We need the fixed body of a rotary table that stands under water in a spark-erosion machine, 200 a year. It carries the motor, gives its heat to the bath and keeps it dry. The axis lies 81 mm above the machine table; lengths run back from the front cover's joint face.

The cover brings a 116 mm pilot, 6 mm long, and an O-ring of 142 mm bore. Two 10 mm dowels stand 75 mm out of it and locate it, one 60 mm right of the axis and 60 below, the other as far left and above, seen from the front; twelve M5 screws hold it. The stator, 135 mm across and 76 long, starts at 16 mm, has eight M4 threads on 127 mm in each end, and reacts 33.8 N m. Behind it a carrier, 134.7 mm across and 8 mm thick at its rim, holds brake and encoder, which reach to 155 mm. The rear cover, 154 mm square and 7 thick, is hollowed 3 mm deep to clear them. A leak probe's tips hang 69 mm below the axis and must meet water before the winding does, 54 mm below it. A cable box, 100 mm wide and 70 long, sits on top around 122 mm, and plugs 20 mm wide pass down from it. Work of 200 N hangs 135 mm in front.

The body has to conduct heat and stay tight, so it is milled from a 6061 billet, 180 x 160 x 170 mm, and black anodised; a casting could leak through pores. Anodising insulates, and the lug of the motor's earth wire lies flat on the body, which would have no sure earth through that layer. So the lug's M4 thread under the cable box, and a 10 mm circle of the face round it, are masked before the body is anodised. The bare spot lies inside the box's seal, where it stays dry. The stator slides in from the rear against a 16 mm shoulder and is screwed from the front, where the cover then hides the heads. Behind its seat the bore opens to 136 mm.

A gutter 8 mm wide runs the whole length with its floor 70 mm below the axis, 1 mm under the probe's tips. That leaves 11 mm of floor, and 9.5 mm over the two grooves in the base.

The lower side pockets are 20 mm deep and leave feet 15 mm thick for clamps, with four M5 threads as the other way to hold it. The work's 27 N m pulls on the rear pair, 130 mm behind the front edge, with about 210 N. A 32 x 46 mm window lets the plugs down, and a recess 7.5 mm deep takes the rear cover.

The model, in build123d:

```python
"""Housing."""

from math import cos, radians, sin
from build123d import *

FRONT = (0, -1, 0)
REAR = (0, 1, 0)
UP = (0, 0, 1)
DOWN = (0, 0, -1)
RIGHT = (1, 0, 0)
ON, UNDER = (Align.CENTER, Align.CENTER, Align.MIN), (Align.CENTER, Align.CENTER, Align.MAX)
LEAD_IN = 0.5
PITCH = {2.5: 0.45, 3: 0.5, 4: 0.7, 5: 0.8, 6: 1, 8: 1.25}  # ISO 261 coarse
TAP_DRILL = {2.5: 2.05, 3: 2.5, 4: 3.3, 5: 4.2, 6: 5, 8: 6.8}
CLEAR = {2.5: 2.9, 3: 3.4, 4: 4.5, 5: 5.5}  # ISO 273 medium
COUNTERBORE = {3: 6, 4: 8, 5: 9}
THREAD = {2.5: 6, 3: 8, 4: 9, 5: 10, 6: 12, 8: 19}  # usual depth of a blind thread
RUN_OUT = 3  # pitches drilled past a blind thread


def circle_of(count, pcd, y, first=0):
    """Evenly spaced points round the axis."""
    angles = [radians(first + 360 * k / count) for k in range(count)]
    return [(pcd / 2 * cos(a), y, pcd / 2 * sin(a)) for a in angles]


def stepped(start, *steps, bore=False, edge=LEAD_IN):
    """The (radius, y) outline of diameters that each end at a y, with a lead-in on every proud corner."""
    way, points = (1 if bore else -1), []
    for k, (d, end) in enumerate(steps):
        r = d / 2
        before, after = (steps[j][0] / 2 if 0 <= j < len(steps) else r + way * 2 for j in (k - 1, k + 1))
        first, last = (min(edge, max(way * (other - r), 0)) * bool(d) for other in (before, after))
        points += [(r + way * first, start), (r, start + first), (r, end - last), (r + way * last, end)]
        start = end
    return list(dict.fromkeys(points))


AXIS_Z, BODY_H, CORNER = 81, 170, 10
TOP, BASE = BODY_H - AXIS_Z, -AXIS_Z
MID = (TOP + BASE) / 2
HOUSING_W, HOUSING_L = 180, 160
DECK_Y, DECK_DROP = 87, 1  # the lower part of the top face
DECK = TOP - DECK_DROP
POCKET_Y, POCKET_L, POCKET_H, POCKET_R, POCKET_RISE = 80, 130, 25, 10, 57.5
POCKETS = [(MID + POCKET_RISE, 14), (MID - POCKET_RISE, 20)]  # height, depth
BASE_GROOVE_YS, BASE_GROOVE_W, BASE_GROOVE_DEPTH = (30, 130), 20, 1.5
FOOT_X, FOOT_T = 80, MID - POCKET_RISE - POCKET_H / 2 - BASE - BASE_GROOVE_DEPTH
FOOT_TAPS = [(s * FOOT_X, y, BASE + BASE_GROOVE_DEPTH) for s in (1, -1) for y in BASE_GROOVE_YS]
END_WALL = HOUSING_L - POCKET_Y - POCKET_L / 2
UPRIGHT_TAPS = [(s * 82, HOUSING_L, POCKETS[0][0]) for s in (1, -1)]  # for standing the table on its rear face
SIDE_TAPS = {s: [(s * HOUSING_W / 2, y, z) for y, z in ((12.5, 39), (15, MID), (145, 39))] for s in (1, -1)}
SIDE_THREAD = 6
STATOR_D = 135
STATOR_PCD = 127
PILOT_D = 116
COVER_SCREWS = [(s * x, 0, MID + t * z) for s in (1, -1) for t in (1, -1) for x, z in ((68, 79.5), (40, 79.5), (74, 45))]
GUIDES, GUIDE_D, GUIDE_L, GUIDE_SEAT, GUIDE_PLAY = [(60, -60), (-60, 60)], 10, 100, 25, 0.02
GUIDE_DEPTH = GUIDE_L - GUIDE_SEAT + 2
HALF_STEP = 22.5  # between the holes of a circle of eight
SHOULDER_L, SEAT_END, RELIEF_D = 16, 102, 136
GUTTER_W, GUTTER_R = 8, 70  # under the stator, from end to end: every leak runs along it to the probe
STATOR_SCREW_SINK = 8
STATOR_SCREWS = circle_of(8, STATOR_PCD, 0, HALF_STEP)
LID_W = 154
LID_R = 20
LID_SINK = 7.5
LID_PLAY = 0.2
LID_SEAT = HOUSING_L - LID_SINK
LID_PLACES = [(s * x, t * z) for s in (1, -1) for t in (1, -1) for x, z in ((69, 38), (38, 69))]
HOUSING_INSIDE = stepped(0, (PILOT_D, SHOULDER_L), (STATOR_D, SEAT_END), (RELIEF_D, LID_SEAT), bore=True)
HANDLE_Y = 45
HANDLE_SPAN = 134
HANDLE_TAPS = [(s * HANDLE_SPAN / 2, HANDLE_Y, TOP) for s in (1, -1)]
PLUG_TAPS = [(s * 50, HANDLE_Y, TOP) for s in (1, -1)]
LABEL_Y = 79
LABEL_Z = -14.5
LABEL_L = 80
LABEL_H = 45
LABEL_EDGE = 3.5
LABEL_HOLES = [(s * (LABEL_L / 2 - LABEL_EDGE), t * (LABEL_H / 2 - LABEL_EDGE)) for s in (1, -1) for t in (1, -1)]
LABEL_TAPS = [(HOUSING_W / 2, LABEL_Y + u, LABEL_Z + v) for u, v in LABEL_HOLES]
BOX_Y = 122.5
BOX_PLACES = [(s * 45, t * 30) for s in (1, -1) for t in (1, -1)]
BOX_TAPS = [(x, BOX_Y + y, DECK) for x, y in BOX_PLACES]
DECK_THREAD = 7
WINDOW_X, WINDOW = 12, (32, 46, 7)
BOARD_X = -23
BOARD_HOLES = [(-2, s * 19) for s in (1, -1)]
BOARD_TAPS = [(BOARD_X + x, BOX_Y + y, DECK) for x, y in BOARD_HOLES]
EARTH_TAP = (34.5, BOX_Y - 16, DECK)  # masked before anodising, with a 10 mm circle of the face round it


def at(points, way):
    """Places on a face that looks that way."""
    return Locations(*[Plane(p, z_dir=way).location for p in points])


def across(y):
    """The plane square to the axis at y, looking to the front; its x and y are the piece's x and z."""
    return Plane.XZ.offset(-y)


def section(outside, inside=None):
    """Half the section of a round piece."""
    inside = inside or [(0, outside[0][1]), (0, outside[-1][1])]
    with BuildSketch(mode=Mode.PRIVATE) as half:
        Polygon(*outside, *reversed(inside), align=None)
    return half.sketch


def sunk(d, depth):
    Cylinder(d / 2, depth, align=UNDER, mode=Mode.SUBTRACT)


def tapped(size, depth=None):
    """A blind thread with its drilled run-out."""
    depth = depth or THREAD[size]
    sunk(size, depth)
    sunk(TAP_DRILL[size], depth + RUN_OUT * PITCH[size])


def counterbored(size, sink, length):
    sunk(COUNTERBORE[size], sink)
    sunk(CLEAR[size], length)


with BuildPart() as housing:
    with BuildSketch(across(0)) as outline:
        with Locations((0, MID)):
            Rectangle(HOUSING_W, BODY_H)
        chamfer(outline.vertices().group_by(Axis.Y)[-1], CORNER)
    extrude(amount=-HOUSING_L)
    with Locations((0, DECK_Y, DECK)):
        Box(HOUSING_W, HOUSING_L, DECK_DROP, align=(Align.CENTER, Align.MIN, Align.MIN), mode=Mode.SUBTRACT)
    with Locations(*[(0, y, BASE) for y in BASE_GROOVE_YS]):
        Box(HOUSING_W, BASE_GROOVE_W, BASE_GROOVE_DEPTH, align=ON, mode=Mode.SUBTRACT)
    for side in (1, -1):
        for z, depth in POCKETS:
            with BuildSketch(Plane.YZ.offset(side * HOUSING_W / 2)):
                with Locations((POCKET_Y, z)):
                    RectangleRounded(POCKET_L, POCKET_H, POCKET_R)
            extrude(amount=-side * depth, mode=Mode.SUBTRACT)
        with at(SIDE_TAPS[side], (side, 0, 0)):
            tapped(5, SIDE_THREAD)
    revolve(section(HOUSING_INSIDE), Axis.Y, mode=Mode.SUBTRACT)
    Box(GUTTER_W, HOUSING_L, GUTTER_R, align=(Align.CENTER, Align.MIN, Align.MAX), mode=Mode.SUBTRACT)
    with BuildSketch(across(HOUSING_L)):
        RectangleRounded(LID_W + 2 * LID_PLAY, LID_W + 2 * LID_PLAY, LID_R + LID_PLAY)
    extrude(amount=LID_SINK, mode=Mode.SUBTRACT)
    with BuildSketch(Plane.XY.offset(DECK)):
        with Locations((WINDOW_X, BOX_Y)):
            RectangleRounded(*WINDOW)
    extrude(amount=-DECK / 2, mode=Mode.SUBTRACT)
    with at(COVER_SCREWS, FRONT):
        tapped(5)
    with at(STATOR_SCREWS, FRONT):
        counterbored(4, STATOR_SCREW_SINK, SHOULDER_L + 1)
    with at([(x, 0, z) for x, z in GUIDES], FRONT):
        sunk(GUIDE_D + GUIDE_PLAY, GUIDE_DEPTH)
    with at([(x, LID_SEAT, z) for x, z in LID_PLACES], REAR):
        tapped(4)
    with at(UPRIGHT_TAPS, REAR):
        sunk(5, END_WALL + 1)
    with at(FOOT_TAPS, DOWN):
        sunk(5, FOOT_T + 1)
    with at(HANDLE_TAPS, UP):
        tapped(5)
    with at(PLUG_TAPS, UP):
        tapped(6)
    with at(BOX_TAPS, UP):
        tapped(4, DECK_THREAD)
    with at([EARTH_TAP], UP):
        tapped(4)
    with at(BOARD_TAPS, UP):
        tapped(3)
    with at(LABEL_TAPS, RIGHT):
        tapped(2.5)

result = housing.part
```
